- One of two equal driving wheels of a 24 g solar toy that runs on tables and tiles.
- Axle: 1.5 mm plain steel wire, 13 mm above the floor. Its end is 21.3 mm from the toy's middle, the datum.
- The gearbox's end wall is at 17.5 mm, and the axle floats 0.2 mm each way. Nothing of the wheel may rub that wall.
- Outer limit: 25 mm from the middle.
- Carries about 0.10 N and at most 0.25 mN·m. It must not slip.
- A child of eight fits and removes it many times, without tools. The wire's end must be covered.
- Every gram costs rolling drag.
- 400,000 a year.

With the axle 13 mm up, the wheel is 26 mm across. It is a dished ABS moulding, 4 mm wide, with a 1.6 mm web and a 1.2 mm rim. Its open side faces the gearbox, so core and cavity form it without a slide.

The hub stands 0.2 mm proud of the rim on that side and stops 0.3 mm from the gearbox wall, which is more than the float. Its blind bore, 3.5 mm deep, covers the wire. Three narrow ribs, 0.05 mm tight on the diameter, grip the plain wire and still let go to a pull. A cap of 8.6 mm adds 0.6 mm over the bore's end, which leaves 1.3 mm of plastic there.

Four holes of 6 mm and four of 2.2 mm take about 0.2 g out of the web. The four stiffening ribs behind are turned to 30°, so that they pass between the holes. The tread's outer edge is rounded 0.7 mm.

The model, in CadQuery:

```python
"""Wheel. A ribbed disc with a ring of holes and a blind, ribbed hub that is pushed on the axle's end.

The origin is on the axle's centre line at the rim's inner edge, 18 mm from the toy's middle; +z points outward, away from the gearbox.
"""

import math
import cadquery as cq

DRAFT = 1
WALL = 1.2
RIB = 1
CRUSH, CRUSH_ROOM = 0.1, 0.15  # the lead-in cone ends this far inside the wire's radius; between its ribs the bore is this much wider than the wire, on the diameter
PLUG_TIGHT, PLUG_RIB = 0.05, 0.15  # the pegs that a child plugs in by hand are gripped by narrow ribs: how tight across, and their width as a share of the peg's
LEAD = 0.3
WHEEL_D, WHEEL_W, WHEEL_WEB, WHEEL_EDGE = 26, 4, 1.6, 0.7
CAP_D, CAP_H = 8.6, 0.6
HOLE_CIRCLE, BIG_HOLE_D, SMALL_HOLE_D = 16, 6, 2.2
SPOKE_ANGLE, SPOKE_H = 30, 1.8
HUB_D, HUB_OUT, HUB_BORE_DEPTH = 4.4, 0.2, 3.5
AXLE_D = 1.5


def plug_socket(diameter, depth):
    """The room of a bore for a solid peg of that diameter: three narrow ribs grip it, and a pull by hand takes it out."""
    ribs = (
        cq.Workplane("XY")
        .polarArray(diameter / 2, 90, 360, 3)
        .rect(2 * LEAD, PLUG_RIB * diameter)
        .extrude(depth)
    )
    core = cq.Workplane("XY").circle((diameter - PLUG_TIGHT) / 2).extrude(depth)
    lead_in = cq.Solid.makeCone(diameter / 2 + LEAD, diameter / 2 - CRUSH, LEAD + CRUSH)
    return (
        cq.Workplane("XY")
        .circle((diameter + CRUSH_ROOM) / 2)
        .extrude(depth)
        .cut(ribs)
        .union(core)
        .union(cq.Workplane(obj=lead_in))
    )


def dished_wheel(diameter, width, web):
    """A rim and a web, open toward -z."""
    r, lean = diameter / 2, width * math.tan(math.radians(DRAFT))
    return (
        cq.Workplane("XZ")
        .polyline([(0, width), (0, width - web), (r - WALL - lean, width - web), (r - WALL, 0), (r, 0), (r - lean, width)])
        .close()
        .revolve(360, (0, 0, 0), (0, 1, 0))
        .edges(cq.selectors.RadiusNthSelector(0))
        .fillet(0.4)
        .edges(">Z")
        .fillet(WHEEL_EDGE)
    )


cap = cq.Workplane("XY").workplane(offset=WHEEL_W).circle(CAP_D / 2).extrude(CAP_H, taper=10)
wheel = dished_wheel(WHEEL_D, WHEEL_W, WHEEL_WEB).union(cap).faces(">Z").edges().fillet(0.4)

inside = WHEEL_W - WHEEL_WEB
hub = cq.Workplane("XY").workplane(offset=inside).circle(HUB_D / 2).extrude(-(inside + HUB_OUT), taper=DRAFT)
wheel = (
    wheel.union(hub)
    .edges(cq.selectors.BoxSelector((-HUB_D, -HUB_D, inside - 0.1), (HUB_D, HUB_D, inside + 0.1), boundingbox=True))
    .fillet(0.4)
)

for angle in (SPOKE_ANGLE, SPOKE_ANGLE + 90):
    spoke = (
        cq.Workplane("XY")
        .workplane(offset=inside)
        .transformed(rotate=(0, 0, angle))
        .rect(WHEEL_D - WALL, RIB)
        .extrude(-SPOKE_H)
    )
    wheel = wheel.union(spoke)

for start_angle, hole_d in ((0, BIG_HOLE_D), (45, SMALL_HOLE_D)):
    holes = (
        cq.Workplane("XY")
        .polarArray(HOLE_CIRCLE / 2, start_angle, 360, 4)
        .circle(hole_d / 2)
        .extrude(WHEEL_W)
    )
    wheel = wheel.cut(holes)

wheel = (
    wheel.edges("%CIRCLE")
    .filter(lambda e: abs(e.Center().z - WHEEL_W) < 0.01 and e.radius() < CAP_D / 2 - 0.5)
    .fillet(0.3)
)

result = wheel.cut(plug_socket(AXLE_D, HUB_BORE_DEPTH).translate((0, 0, -HUB_OUT)))
```
